- Pressure tube of a double-acting cylinder: 40 mm piston, 25 mm long, 135 mm stroke.
- One end: a base plug whose 39.9 mm spigot reaches 3 mm in.
- Other end: a screwed gland that reaches 36 mm in. Its M44 x 1.5 thread is 11 mm long, and a 3 mm relief groove parts it from a 50 mm flange. Its O-ring sits 12 mm from its inner end, on a 40 mm land.
- The gland's nose is 35 mm across for its first 7 mm, so oil can pass round it.
- A port boss with a 15.6 mm spigot, 1.5 mm long, feeds the rod side there.
- Pressure: 160 bar, with a relief valve at 200 bar. The gland is pushed outward with 12.2 kN.
- The gland comes out for new seals.
- Mud outside, clean oil inside; 400 a year.

The length adds up from the neighbours: 3 mm of spigot, 25 of piston, 135 of stroke and 36 of gland make 199 mm.

Cold-drawn S355 tube, 50 mm outside and 40 mm inside, comes close to size and needs only honing. At 200 bar its 5 mm wall sees 20 MPa x 40 / (2 x 5) = 80 MPa. The thread and its 44.4 mm relief groove thin the wall to 2.8 mm, but they lie beyond the O-ring, outside the pressure. There 12.2 kN pulls on 415 mm², only 29 MPa.

A taper leads from the relief groove down to the bore, so the O-ring slides in uncut. The rod-side hole, 5 mm wide, enters 166 mm from the base end, beside the gland's narrow nose, and stays open at full stroke. A 16 mm seat centres the port boss round it. The base end has a 2 mm weld chamfer. Honing follows the boss's weld. The piston goes in from the gland end, so its seal slides across the rod-side hole. A sharp edge there can cut the seal, so the hole's edge in the bore is rounded by 0.5 mm and polished after honing.

The model, in CadQuery:

```python
"""Barrel."""

import cadquery as cq

BORE = 40
BARREL_D = 50
STROKE = 135
BASE_SHOULDER = 50
BASE_SPIGOT = 3
WELD_PREP = 2
PISTON_L = 25
GLAND_L = 40
GLAND_THREAD_D = 44
GLAND_THREAD_L = 14
GLAND_FLANGE_T = 4
FINE_PITCH, RELIEF_W, BARREL_RELIEF_D, BARREL_LEAD = 1.5, 3, 44.4, 3.5
BOSS_SEAT_D = 16
BOSS_SUNK = 1.5
FEED_D = 5
FEED_ROUND = 0.5  # in the bore, where the piston's seal slides across; polished after honing
BOTTOM = BASE_SHOULDER + BASE_SPIGOT
GLAND_Z = BOTTOM + PISTON_L + STROKE
BARREL_L = GLAND_Z + GLAND_L - GLAND_FLANGE_T - BASE_SHOULDER
ROD_PORT_Z = GLAND_Z + 3

thread = BARREL_L - GLAND_THREAD_L
profile = [  # (radius, z)
    (BORE / 2, 0),
    (BARREL_D / 2 - WELD_PREP, 0),
    (BARREL_D / 2, WELD_PREP),
    (BARREL_D / 2, BARREL_L),
    (GLAND_THREAD_D / 2, BARREL_L),
    (GLAND_THREAD_D / 2, thread),
    (BARREL_RELIEF_D / 2, thread),
    (BARREL_RELIEF_D / 2, thread - RELIEF_W),
    ((GLAND_THREAD_D - FINE_PITCH) / 2, thread - RELIEF_W),
    (BORE / 2, thread - RELIEF_W - BARREL_LEAD),
]
barrel = (
    cq.Workplane("XZ")
    .polyline([(-r, z) for r, z in profile])  # the model's seam lines lie opposite the hole, clear of its rounding
    .close()
    .revolve(360, (0, 0, 0), (0, 1, 0))
)

port = cq.Workplane("YZ", origin=(BARREL_D / 2, 0, ROD_PORT_Z - BASE_SHOULDER))
barrel = barrel.cut(port.circle(BOSS_SEAT_D / 2).extrude(-BOSS_SUNK))
barrel = barrel.cut(port.circle(FEED_D / 2).extrude(-BARREL_D / 2))

# Of the two curved edges, the hole's in the bore lies nearer the axis than the boss seat's
barrel = barrel.edges("%BSPLINE").edges("<X").fillet(FEED_ROUND)

result = barrel
```
